A servo's upper housing closes the gear room and fixes the servo to its tray. Datum: mid-body, z = 0 at the seam with the case below.

- Case below: 38.5 × 18.4 mm outside, with a rim 0.9 mm high set 0.76 mm in, whose eight crush ribs stand 0.1 mm proud and centre the cover. Four 1.7 mm screws come up at (±16.9, ±6.8), to z 4.75.
- Tray face at z 3.1; screws on 47.2 × 9.7 mm through rubber isolators with 4.7 mm necks, pushed in from the ends.
- Output shaft at x 9.8: bearing 6 × 10 × 2.5 at z 9.5 to 12, 190 N radial. The horn turns above z 14.5.
- 2 mm gear pins at x −0.8 (135 N, top at 10.3) and x −9.8 (55 N, top at 10.1); gears up to 16 mm across end at z 8.05. Axes within 0.05 mm.
- An arm on the output gear, 2.4 mm wide, 7.5 mm long, z 5.5 to 7.8, must stop at 90° each way under 1.1 N·m.
- Rod pull 86 N at z 17.5.
- A label 8.7 × 13.4 mm, 0.1 mm thick, is glued on top at x −7.95.
- 50,000 a year.

Lugs and bearing seat are one piece, so the rod's pull reaches the tray directly. A sideways pull puts 86 × 14.4 / 9.7 / 2 = 64 N on each isolator. The lugs are 2.3 mm thick, with a 1 mm cove at the root and a sloping rib.

I mould it in PBT-GF30 with walls of about 1 mm, parted under the lugs. One core forms the gear room, bearing seat and both pin sockets, which keeps their centres together.

The bearing is pressed between eight crush ribs in a 12 mm turret that ends at z 13, clear of the horn. The centre pin bears over 1.85 mm: 135 / (1.85 × 2) = 36 MPa. Ribs under the roof tie the pin bosses to the walls and to the collar round the bearing.

Two buttressed walls meet the arm flat, at about 35 MPa. The isolator seats open outward through 3.9 mm slots, narrower than the necks, so the rubber snaps in and stays.

The model, in CadQuery:

```python
"""Top cover. Heights here are from the servo's floor: the seam, z = 0 in the brief, is at 22.6."""

import math
import cadquery as cq

LENGTH, WIDTH, HEIGHT = 38.6, 18.5, 33.7
CORNER_R = 1.5
DRAFT = 0.5  # the walls lean for the mould
SLOPE = math.tan(math.radians(DRAFT))
SEAM = 22.6  # seam under the top cover
WALL_TOP, SHOULDER, LEDGE, SHOULDER_R = 31.2, 31.7, 0.7, 0.3  # the walls end in a ledge round the shoulder
WALL, THIN_WALL = 1.0, 0.8
CRUSH_D, CRUSH, CRUSH_PLAY, CRUSH_LEAD = 0.6, 0.04, 0.04, 0.3  # a rib, what it yields, the seat's play between the ribs, and their lead-in
LUG_SPAN, LUG_BOTTOM, LUG_TOP, LUG_R = 54.0, 25.7, 28.0, 1.2
SEAT_PITCH, SEAT_D, SLOT_W = (47.2, 9.7), 4.7, 3.9
COVE_R, COVE_W = 1.0, 16.6
RIB_W, RIB_ROOT, RIB_TIP = 1.2, 30.6, 28.8
MOUND_W, NOSE_FOOT, NOSE_TOP, MOUND_R = 15.5, -17.9, -13.3, 0.35
SWELL_D, SWELL_DRAFT, SWELL_R = 17.2, 4, 0.15
TURRET_D, TURRET_TOP, TURRET_R, TURRET_COVE = 12.0, 35.6, 1.2, 0.3
NIB_REACH, NIB_W, NIB_TOP = 7.1, 1.2, 34.8
LABEL_X = -7.95
LABEL_SIZE = (8.7, 13.4)
LABEL_R = 1.2
RECESS_DEPTH, RECESS_PLAY = 0.2, 0.2
MESHES = {"motor": (0.3, 9, 47, 0.4), "first": (0.3, 11, 49, 0.35), "second": (0.4, 10, 35, 0.35), "third": (0.4, 14, 39, 0.45)}
CENTRES = {name: m * (pinion + wheel) / 2 for name, (m, pinion, wheel, _) in MESHES.items()}
OUTPUT_X = LENGTH / 2 - 9.5
CENTRE_X = OUTPUT_X - CENTRES["third"]
SECOND_X = CENTRE_X - CENTRES["second"]
END_PLAY, GEAR_GAP = 0.1, 0.35  # over and under the gears on each pin, and between wheels that pass each other
STUB_L = {"first": 1.1, "second": 1.8, "third": 2.2}
PINION_L = {"motor": 2.0, "first": 3.55, "second": 4.4, "third": 6.4}
FACE = {"first": 1.0, "second": 1.8, "third": 2.2, "output": 3.8}
FIRST_Z = 20.65  # underside of the first pinion
FIRST_WHEEL_Z = FIRST_Z + STUB_L["first"] - FACE["first"]
THIRD_Z = FIRST_Z + PINION_L["first"] + END_PLAY / 2
GEARS_TOP = THIRD_Z + PINION_L["third"]
HAT_Z = FIRST_WHEEL_Z + FACE["first"] + GEAR_GAP
PIN_D = 2.0
PIN_CHAMFER = 0.15
PIN_ROOM = 0.15
CENTRE_PIN_Z, CENTRE_PIN_L = 19.1, 13.8
SHORT_PIN_Z, SHORT_PIN_L = 23.9, 8.8
PIN_BOSS_D, ROOF_RIB_W, ROOF_RIB_Z = 4.4, 0.8, 31.3
THRUST_D, THRUST_H = 3.2, 0.3  # the nose of a boss, on which only the pinion rubs
BEARING_ID, BEARING_OD, BEARING_W, BEARING_Z = 6.0, 10.0, 2.5, 32.1
BEARING_TOP = BEARING_Z + BEARING_W
RING_SPLIT, RING_RELIEF = 8.0, 0.2
OUTPUT_Z = HAT_Z
HUB_H = 2.2
GEAR_TOP = OUTPUT_Z + HUB_H + FACE["output"]
STOP_LUG_W = 2.4
STOP_W, STOP_GAP, STOP_GUSSET = 1.8, 0.25, 0.8
BUTTRESS_SIZE, BUTTRESS_PITCH = (3.4, 1.2), 11.8
SKIRT = 0.7
RIM_H = 0.9
SCREW_PITCH = (33.8, 13.6)
SCREW_HOLE = 2.0
BOSS_R, SCREW_PILOT, PILOT_TOP = 1.6, 1.35, 30.5


def level(z, x=0):
    return cq.Workplane("XY", origin=(x, 0, z))


def cone(bottom_r, top_r, height, x=0, z=0):
    return cq.Workplane(obj=cq.Solid.makeCone(bottom_r, top_r, height, cq.Vector(x, 0, z)))


def rounded(length, width, radius):
    return cq.Sketch().rect(length, width).vertices().fillet(radius).reset()


def outer_size(z):
    """Length and width of the case at a height; it is widest under the lugs."""
    lean = 2 * SLOPE * abs(z - LUG_BOTTOM)
    return LENGTH - lean, WIDTH - lean


def case_outline(z, inset=0.0):
    """The case's outline at height z, drawn in by inset."""
    length, width = outer_size(z)
    return rounded(length - 2 * inset, width - 2 * inset, CORNER_R - SLOPE * abs(z - LUG_BOTTOM) - inset)


def less_corners(inset, radius):
    """The outline at the seam, drawn in by inset, less four corners that wrap the screws by this radius."""
    x, y = (size / 2 - inset for size in outer_size(SEAM))
    cx, cy = (pitch / 2 - radius for pitch in SCREW_PITCH)
    points = [(x, -cy), (x, cy), (cx, cy), (cx, y), (-cx, y), (-cx, cy),
              (-x, cy), (-x, -cy), (-cx, -cy), (-cx, -y), (cx, -y), (cx, -cy)]
    inner = cq.selectors.BoxSelector((-cx - 0.1, -cy - 0.1, -1), (cx + 0.1, cy + 0.1, 1))
    return cq.Sketch().polygon(points + points[:1]).vertices(inner).fillet(radius).reset()


def leaning_prism(points, width, bottom, angle):
    """A side view given its width at the bottom, from where both sides lean in by the angle."""
    top = max(z for _, z in points)
    half, lean = width / 2, (top - bottom) * math.tan(math.radians(angle))
    front = (
        cq.Workplane("YZ")
        .polyline([(-half, bottom), (half, bottom), (half - lean, top), (lean - half, top)])
        .close()
        .extrude(LENGTH, both=True)
    )
    return cq.Workplane("XZ").polyline(points).close().extrude(width, both=True).intersect(front)


def crush_rib(length):
    """It hangs from z = 0, with its lead-in at the bottom."""
    return (
        cq.Workplane("XZ")
        .polyline([(0, 0), (CRUSH_D / 2, 0), (CRUSH_D / 2, CRUSH_LEAD - length), (CRUSH_D / 4, -length), (0, -length)])
        .close()
        .revolve(360, (0, 0), (0, 1))
    )


def mound(inset, bottom):
    """The raised gear housing with its sloped nose and the swelling over the third wheel; with an inset, the room in it."""
    top, rise = HEIGHT - inset * 1.1, (HEIGHT - SHOULDER) / (NOSE_TOP - NOSE_FOOT)
    nose_top = NOSE_TOP + inset * 0.2
    housing = leaning_prism(
        [(nose_top - (top - bottom) / rise, bottom), (CENTRE_X, bottom), (CENTRE_X, top), (nose_top, top)],
        MOUND_W - 2 * inset, bottom, 2,
    )
    swelling = level(bottom, CENTRE_X).circle(SWELL_D / 2 - inset).extrude(top - bottom, taper=1 if inset else SWELL_DRAFT)
    if not inset:
        swelling = swelling.faces(">Z").edges().fillet(SWELL_R)
        housing = housing.edges().filter(
            lambda e: e.geomType() == "LINE" and e.Center().z > bottom + 0.1 and e.Length() > 3 and abs(e.Center().y) > 1
        ).fillet(MOUND_R)
    return housing.union(swelling)


def turret_cove(z):
    """The blend where the turret rises from a face at this height."""
    wall = TURRET_D / 2 + 0.03 - (z - SHOULDER) * math.tan(math.radians(1))
    x, y, mid = wall + TURRET_COVE, z + TURRET_COVE, TURRET_COVE * math.sqrt(0.5)
    return (
        cq.Workplane("XZ", origin=(OUTPUT_X, 0, 0))
        .moveTo(x - WALL, z)
        .lineTo(x, z)
        .threePointArc((x - mid, y - mid), (wall, y))
        .lineTo(x - WALL, y)
        .close()
        .revolve(360, (0, 0), (0, 1))
    )


ceiling, boss_bottom = SHOULDER - WALL, GEARS_TOP + END_PLAY
cover = (
    level(LUG_BOTTOM)
    .placeSketch(case_outline(LUG_BOTTOM))
    .extrude(WALL_TOP - LUG_BOTTOM, taper=DRAFT)
    .faces(">Z").edges().fillet(SHOULDER_R)
)
cover = cover.union(level(WALL_TOP).placeSketch(case_outline(WALL_TOP, LEDGE)).extrude(SHOULDER - WALL_TOP, taper=2))
cover = cover.faces(">Z").edges().fillet(SHOULDER_R)
cover = cover.union(level(LUG_BOTTOM).placeSketch(case_outline(LUG_BOTTOM)).extrude(SEAM - LUG_BOTTOM, taper=DRAFT))

# Lugs with their open seats, coves and ribs
lugs = (
    rounded(LUG_SPAN, WIDTH, LUG_R)
    .rarray(*SEAT_PITCH, 2, 2).circle(SEAT_D / 2, mode="s").reset()
    .rarray(SEAT_PITCH[0] + SEAT_D, SEAT_PITCH[1], 2, 2).rect(SEAT_D, SLOT_W, mode="s").reset()
    .clean()
)
cover = cover.union(level(LUG_BOTTOM).placeSketch(lugs).extrude(LUG_TOP - LUG_BOTTOM, taper=DRAFT))
end = outer_size(LUG_TOP + COVE_R)[0] / 2 - 0.01
cove_mid = COVE_R * (1 - math.sqrt(0.5))
cove = (
    cq.Workplane("XZ")
    .moveTo(end - WALL, LUG_TOP)
    .lineTo(end + COVE_R, LUG_TOP)
    .threePointArc((end + cove_mid, LUG_TOP + cove_mid), (end, LUG_TOP + COVE_R))
    .lineTo(end - WALL, LUG_TOP + COVE_R)
    .close()
    .extrude(COVE_W / 2, both=True)
)
cover = cover.union(cove).union(cove.mirror("YZ"))
tip = LUG_SPAN / 2 - SLOPE * (LUG_TOP - LUG_BOTTOM)
rib = leaning_prism(
    [(end - 0.2, LUG_TOP), (tip, LUG_TOP), (tip - SLOPE * (RIB_TIP - LUG_TOP), RIB_TIP), (end - 0.2, RIB_ROOT)],
    RIB_W, LUG_TOP, 1,
)
cover = cover.union(rib).union(rib.mirror("YZ"))

# Gear housing, turret, nib and label recess
cover = cover.union(mound(0, WALL_TOP))
turret = (
    level(SHOULDER, OUTPUT_X)
    .circle(TURRET_D / 2 + 0.05)
    .extrude(TURRET_TOP - SHOULDER, taper=1)
    .faces(">Z").edges().fillet(TURRET_R)
)
cover = cover.union(turret).union(turret_cove(SHOULDER))
upper_cove = turret_cove(HEIGHT).intersect(
    cone(SWELL_D / 2 - 0.4, SWELL_D / 2 - 0.4 - TURRET_COVE, TURRET_COVE, CENTRE_X, HEIGHT)
)
cover = cover.union(upper_cove)
nib_l = NIB_REACH - BEARING_OD / 2
nib = (
    level(HEIGHT, OUTPUT_X - NIB_REACH + nib_l / 2)
    .rect(nib_l, NIB_W)
    .extrude(NIB_TOP - HEIGHT, taper=3)
    .faces(">Z").edges().fillet(0.2)
)
cover = cover.union(nib)
label = rounded(*(size + 2 * RECESS_PLAY for size in LABEL_SIZE), LABEL_R + RECESS_PLAY)
cover = cover.cut(level(HEIGHT, LABEL_X).placeSketch(label).extrude(-RECESS_DEPTH, taper=5))

# Gear room between the four screw bosses, stepped out for the middle case's rim
under_ledge = WALL_TOP - WALL
cover = cover.cut(level(SEAM).placeSketch(less_corners(SKIRT, BOSS_R)).extrude(RIM_H + 0.15, taper=DRAFT))
cover = cover.cut(level(SEAM).placeSketch(less_corners(WALL, BOSS_R)).extrude(under_ledge - SEAM, taper=DRAFT))
cover = cover.cut(level(under_ledge).placeSketch(less_corners(WALL + 0.4, BOSS_R + 0.4)).extrude(ceiling - under_ledge, taper=3))
upper_room = mound(WALL, ceiling).intersect(
    level(ceiling).placeSketch(less_corners(WALL + 0.5, BOSS_R + 0.5)).extrude(HEIGHT - ceiling, taper=DRAFT)
)
cover = cover.cut(upper_room)
screws = level(SEAM).rarray(*SCREW_PITCH, 2, 2)
pilot = cone(SCREW_PILOT / 2 + 0.03, SCREW_PILOT / 2 - 0.04, PILOT_TOP - SEAM).val()
lead_in = cone(SCREW_HOLE / 2, SCREW_PILOT / 2, 0.4).val()
cover = cover.cut(screws.eachpoint(lambda loc: pilot.moved(loc), True))
cover = cover.cut(screws.eachpoint(lambda loc: lead_in.moved(loc), True))

# Ribs under the roof tie the pins' bosses to each other, to the walls and to the collar round the bearing
rib_drop = ROOF_RIB_Z - (HEIGHT - WALL)
roof_ribs = (
    level(HEIGHT - WALL)
    .moveTo(CENTRE_X, 0).rect(ROOF_RIB_W, SWELL_D - 1.5 * WALL).extrude(rib_drop, taper=1)
    .moveTo(SECOND_X, 0).rect(ROOF_RIB_W, MOUND_W - 1.5 * WALL).extrude(rib_drop, taper=1)
    .moveTo((OUTPUT_X + SECOND_X) / 2, 0).rect(OUTPUT_X - SECOND_X, ROOF_RIB_W).extrude(rib_drop, taper=1)
    .moveTo(OUTPUT_X, 0).circle(BEARING_OD / 2 + THIN_WALL).extrude(rib_drop, taper=1)
)
cover = cover.union(roof_ribs)

# Bearing seat with its crush ribs, relieved over the inner ring
seat, relief, hole = (BEARING_OD + CRUSH_PLAY) / 2, RING_SPLIT / 2 + 0.3, BEARING_ID / 2 + 0.25
bearing_seat = (
    cq.Workplane("XZ", origin=(OUTPUT_X, 0, 0))
    .polyline([
        (0, ceiling), (seat + 0.1, ceiling), (seat + 0.08, BEARING_Z - 0.3), (seat, BEARING_Z), (seat, BEARING_TOP), (relief, BEARING_TOP),
        (relief - RING_RELIEF, BEARING_TOP + RING_RELIEF), (hole, BEARING_TOP + RING_RELIEF), (hole + 0.02, TURRET_TOP), (0, TURRET_TOP),
    ])
    .close()
    .revolve(360, (0, 0), (0, 1))
)
cover = cover.cut(bearing_seat)
crush = crush_rib(BEARING_W).val()
cover = cover.union(
    level(BEARING_TOP, OUTPUT_X)
    .polarArray((BEARING_OD + CRUSH_D) / 2 - CRUSH, 22.5, 360, 8)
    .eachpoint(lambda loc: crush.moved(loc), True)
)

# Sockets for the gear pins
for x, pin_top, nose in ((CENTRE_X, CENTRE_PIN_Z + CENTRE_PIN_L, PIN_BOSS_D - 0.1), (SECOND_X, SHORT_PIN_Z + SHORT_PIN_L, THRUST_D + 0.1)):
    cover = (
        cover
        .union(cone(PIN_BOSS_D / 2 - 0.05, PIN_BOSS_D / 2, HEIGHT - WALL - boss_bottom - THRUST_H, x, boss_bottom + THRUST_H))
        .union(cone(THRUST_D / 2, nose / 2, THRUST_H, x, boss_bottom))
        .cut(level(boss_bottom, x).circle(PIN_D / 2).extrude(pin_top + PIN_ROOM - boss_bottom))
        .cut(cone(PIN_D / 2 + PIN_CHAMFER, PIN_D / 2, PIN_CHAMFER, x, boss_bottom))
    )

# The two buttressed walls that the stop lug meets flat
stop_bottom = GEAR_TOP + STOP_GAP
stop_drop = stop_bottom - ceiling
gusset_y = (WIDTH - 2 * WALL - 0.2) / 2
gusset_root = 0.2  # the gussets' corners lie this deep in the stop walls
stops = (
    level(ceiling, OUTPUT_X - STOP_LUG_W / 2)
    .moveTo(-STOP_W / 2, 0).rect(STOP_W, WIDTH - WALL).extrude(stop_drop, taper=DRAFT)
    .pushPoints([(-BUTTRESS_SIZE[0] / 2, side * BUTTRESS_PITCH / 2) for side in (-1, 1)])
    .rect(*BUTTRESS_SIZE).extrude(stop_drop, taper=DRAFT)
    .pushPoints([(gusset_root - STOP_W, -gusset_y), (gusset_root - STOP_W, gusset_y)])
    .polygon(4, 2 * (STOP_GUSSET + gusset_root)).extrude(stop_drop, taper=DRAFT)
)
clear_r = BEARING_OD / 2 + 0.15
stops = stops.cut(cone(clear_r - SLOPE * stop_drop, clear_r, -stop_drop, OUTPUT_X, stop_bottom))
cover = cover.union(stops)

result = cover
```
